This is the last gear of an actuator's train; it turns the lead screw with 80 mNm and holds it against 200 N of pull. Its driver has 14 teeth of module 0.3, 25-degree pressure angle and +0.3 profile shift, at 6.75 mm centre distance, and the reduction must be 2.21. Measured forward from this gear's rear face, the driver's teeth run from −0.2 to 1.95 mm. Beside them, from 1.95 to 3.45 mm, turns a 7.1 mm wheel on the driver's axis. A fixed bearing insert, 3.8 mm across, reaches in to 2.15 mm. The screw's 2.97 mm journal starts at 2.5 mm, and a 1.2 × 5 mm spring pin crosses it at 3.9 mm. A shim on the thrust bearing waits at 5.3 mm. Build rate is 5,000 a year.

14 × 2.21 gives 31 teeth. A profile shift of −0.3 balances the driver's and keeps the centre distance at 6.75 mm. At 80 mNm the teeth carry 80 / 4.65 = 17 N over 1.6 mm of width.

The gear also takes the pull through its pin, so it is one piece of 42CrMo4, turned and hobbed, with a hub. The hub is 5.8 mm across. That clears the neighbouring wheel by about 0.3 mm and hides the 5 mm pin. It ends at 5.3 mm and bears squarely on the shim.

The rear is recessed 4.3 mm wide and 2.5 mm deep, over the fixed insert, with 0.25 mm of air round it. The recess saves length, because the gear turns round the insert and not ahead of it. The 3 mm bore beyond it fits the journal, with a small chamfer at the front to find the screw.

The model, in build123d:

```python
"""Output gear. Cross-pinned to the lead screw and recessed over the fixed bearing insert; its hub bears on the thrust bearing through the shim"""

import math
from build123d import *

FLOOR_X = 12.9
JOURNAL_D = 3
SHOULDER_X = 7.2
BEARING_L = 2.8
PULL_X = FLOOR_X - BEARING_L
SHIM_T, HUB_D, GEAR_RECESS_D = 0.1, 5.8, 4.3
SPRING_PIN_D = 1.2
SPRING_PIN_X = 8.6
MODULE, PRESSURE_ANGLE = 0.3, 25  # the steeper flank gives the teeth a broad root
PINION, FIRST_WHEEL, WHEEL, LAST_PINION, OUTPUT = 10, 21, 22, 14, 31
SHIFT = {PINION: 0.15, FIRST_WHEEL: -0.15, WHEEL: -0.15, LAST_PINION: 0.3, OUTPUT: -0.3}
BACKLASH = {teeth: 0.015 if shift > 0 else 0.04 for teeth, shift in SHIFT.items()}  # thinning of a tooth; the pinions keep their tip land
WHEEL_X = [(12.3, 13.55), (10.45, 11.85), (8.5, 10.0), (6.65, 8.15), (4.7, 6.3)]  # each wheel's faces, motor first
SIDES = (-1, 1)


def outline(points, radii=None):
    """A polygon; radii rounds the corners that it names by their place in the list."""
    with BuildSketch(mode=Mode.PRIVATE) as sketch:
        Polygon(*points, align=None)
        for k, radius in (radii or {}).items():
            fillet(sketch.vertices().sort_by_distance(points[k])[0], radius)
    return sketch.sketch.face()


def prism(face, plane, depth, mode=Mode.ADD):
    """Extrudes a face from a plane, along its normal or, with a negative depth, against it."""
    return extrude(plane * face, amount=abs(depth), dir=plane.z_dir * math.copysign(1, depth), mode=mode)


def peg(plane, d, depth, mode=Mode.ADD, draft=0, lead=0):
    """A round boss, or with Mode.SUBTRACT a hole, from a plane's origin; lead is a chamfer at its mouth."""
    r, way = d / 2, math.copysign(1, depth)
    mouth = [(r + lead, 0), (r, way * lead)] if lead else [(r, 0)]
    section = outline([(0, 0), *mouth, (r - abs(depth) * math.tan(math.radians(draft)), depth), (0, depth)])
    return revolve(plane * (Plane.XZ * section), Axis(plane.origin, plane.z_dir), mode=mode)


def tip_radius(teeth):
    return MODULE * (teeth / 2 + 1 + SHIFT[teeth])


def gear_outline(teeth):
    """Involute spur teeth with rounded roots, the first on the x axis."""
    alpha, pitch = math.radians(PRESSURE_ANGLE), MODULE * teeth / 2
    base, tip = pitch * math.cos(alpha), tip_radius(teeth)
    root = tip - 2.25 * MODULE
    thick = MODULE * (math.pi / 2 + 2 * SHIFT[teeth] * math.tan(alpha)) - BACKLASH[teeth]
    foot = root + 0.25 * MODULE
    involute = lambda a: math.tan(a) - a
    half = lambda r: thick / (2 * pitch) + involute(alpha) - involute(math.acos(min(base / r, 1)))
    polar = lambda r, a: (r * math.cos(a), r * math.sin(a), 0)
    start = max(base, foot)
    flank, step, edges = [start, 0.6 * start + 0.4 * tip, tip], 2 * math.pi / teeth, []
    for a in (k * step for k in range(teeth)):
        for side in SIDES:
            edges.append(Edge.make_three_point_arc(*(polar(r, a + side * half(r)) for r in flank)))
            if foot < base:
                edges.append(Edge.make_line(polar(foot, a + side * half(base)), polar(base, a + side * half(base))))
        edges.append(Edge.make_three_point_arc(*(polar(tip, a + k * half(tip)) for k in (-1, 0, 1))))
        edges.append(Edge.make_three_point_arc(polar(foot, a + half(start)), polar(root, a + step / 2), polar(foot, a + step - half(start))))
    return Face(Wire.combine(edges)[0])


def teeth_between(teeth, low, high):
    return prism(gear_outline(teeth), Plane.XY.offset(low), high - low)


def face_width(stage):
    return WHEEL_X[stage][1] - WHEEL_X[stage][0]


OUTPUT_L = PULL_X - SHIM_T - WHEEL_X[4][0]

with BuildPart() as gear:
    teeth_between(OUTPUT, 0, face_width(4))
    peg(Plane.XY, HUB_D, OUTPUT_L)
    peg(Plane.XY.offset(OUTPUT_L), JOURNAL_D, -OUTPUT_L, Mode.SUBTRACT, lead=0.15)
    peg(Plane.XY, GEAR_RECESS_D, SHOULDER_X - WHEEL_X[4][0], Mode.SUBTRACT)
    peg(Plane((0, -HUB_D, SPRING_PIN_X - WHEEL_X[4][0]), z_dir=(0, 1, 0)), SPRING_PIN_D, 2 * HUB_D, Mode.SUBTRACT)

result = gear.part
```
